A plastic sensor housing stands on the flat roof deck of a patrol car, and rain must not run in under its edge. Pillars carry the housing, so its 4 mm wall always ends 2 mm above the deck.

Seen from above, with x rearward from midway between the axles and y from the car's middle, the wall's outside runs through (-320, 0), (-290, ±210), (-94, ±259), (81, ±259) and (247, ±87), with eased corners and a slightly bowed front. Cables and pillars fill the middle, from x = -145 to 40 and up to 70 mm either side. The housing comes off for service now and then. Sixty are needed a year.

The pillars fix the gap at 2 mm, so the seal needs only the right thickness. Foam of 3 mm is squeezed by a third, enough to follow small waves in a formed deck without lifting the housing.

The ring's outer edge follows the outside of the wall, so no ledge is left to hold water. It is 14 mm wide measured toward the centre, which makes 11 to 14 mm square to the wall. The 4 mm wall thus stands fully on foam, with spare width inward if the housing sits a little off. That width also gives the adhesive a good footing on the deck, so the ring stays in place when the housing is lifted.

It is cut in one piece from closed-cell EPDM sheet, which takes up no water. A ring without joints has no place to start leaking.

The model, in build123d:

```python
"""Turret gasket."""

import math
from bisect import bisect
from build123d import *

BOW_Y = 300  # the front's bow and the top's crown are the fall at this distance from the middle
LAND_ROUND = 8
DECK_Z = 1085  # the flat under the turret
TURRET_FRONT, TURRET_BOW, TURRET_DRAFT, TURRET_CROWN, TURRET_ROUND, TURRET_TOP = -320, 62, 0.085, 45, 36, 1230
TURRET_WALLS = [(104, 274, 70), (90, 259, 10), (44, 238, 22), (0, 247, 18)]  # facing, reach, round of the corner before it
TURRET_ROWS = [(-320, 1250), (-120, 1254), (70, 1246), (250, 1202)]  # x, z
THIN = 3
TURRET_CENTRE = (-30, 1000, 0)


def curve(rows, column=1):
    """A smooth curve through rows of (station, value, ...); it runs straight on past its ends."""
    us, vs = [r[0] for r in rows], [r[column] for r in rows]
    steps = [b - a for a, b in zip(us, us[1:])]
    rates = [(b - a) / h for a, b, h in zip(vs, vs[1:], steps)]
    slopes = [rates[0], *((p * k + q * h) / (h + k) for p, q, h, k in zip(rates, rates[1:], steps, steps[1:])), rates[-1]]

    def value(u):
        i = bisect(us, u) - 1
        if i < 0 or i == len(steps):
            i = max(i, 0)
            return vs[i] + slopes[i] * (u - us[i])
        t = (u - us[i]) / steps[i]
        return vs[i] + steps[i] * t * (rates[i] * t * (3 - 2 * t) + (1 - t) * (slopes[i] * (1 - t) - slopes[i + 1] * t))
    return value


def rounded(a, b, width):
    """Height over what lies behind both of two faces, their edge rounded off over that width."""
    return max(a, b) + max(1 - abs(a - b) / width, 0) ** 3 * width / 6


def ease(u, start, end):
    t = min(max((u - start) / (end - start), 0), 1)
    return t * t * (3 - 2 * t)


turret_z = curve(TURRET_ROWS)


def turret_form(x, y, z):
    """Height of a point over the turret: leaning walls round a crowned top with a flat land."""
    y, lean = abs(y), TURRET_DRAFT * (z - DECK_Z)
    walls = TURRET_FRONT + TURRET_BOW * (y / BOW_Y) ** 2 + 2 * lean - x
    for angle, reach, width in TURRET_WALLS:
        walls = rounded(walls, x * math.cos(math.radians(angle)) + y * math.sin(math.radians(angle)) - reach + lean, width)
    top = rounded(z - turret_z(x) + TURRET_CROWN * (y / BOW_Y) ** 2, z - TURRET_TOP, LAND_ROUND)
    return rounded(walls, top, TURRET_ROUND * (1 + 0.6 * ease(x, -150, -280)))


def meet(form, start, way, reach=100.0):
    """How far along a ray from inside a form its surface lies."""
    height = lambda t: form(start[0] + way[0] * t, start[1] + way[1] * t, start[2] + way[2] * t)
    for _ in range(60):
        here = height(reach)
        if abs(here) < 1e-4:
            break
        reach -= max(min(here / max(100 * (height(reach + 0.01) - here), 0.15), 40), -40)
    return reach


ways = [(math.cos(k * math.pi / 36), math.sin(k * math.pi / 36), 0) for k in range(72)]
start = (TURRET_CENTRE[0], 0, DECK_Z)
with BuildPart() as gasket:
    with BuildSketch():
        for inset, mode in ((0, Mode.ADD), (14, Mode.SUBTRACT)):
            with BuildLine():
                Spline([Vector(start[0], 0) + Vector(way) * (meet(turret_form, start, way) - inset) for way in ways], periodic=True)
            make_face(mode=mode)
    extrude(amount=THIN)

result = gasket.part
```
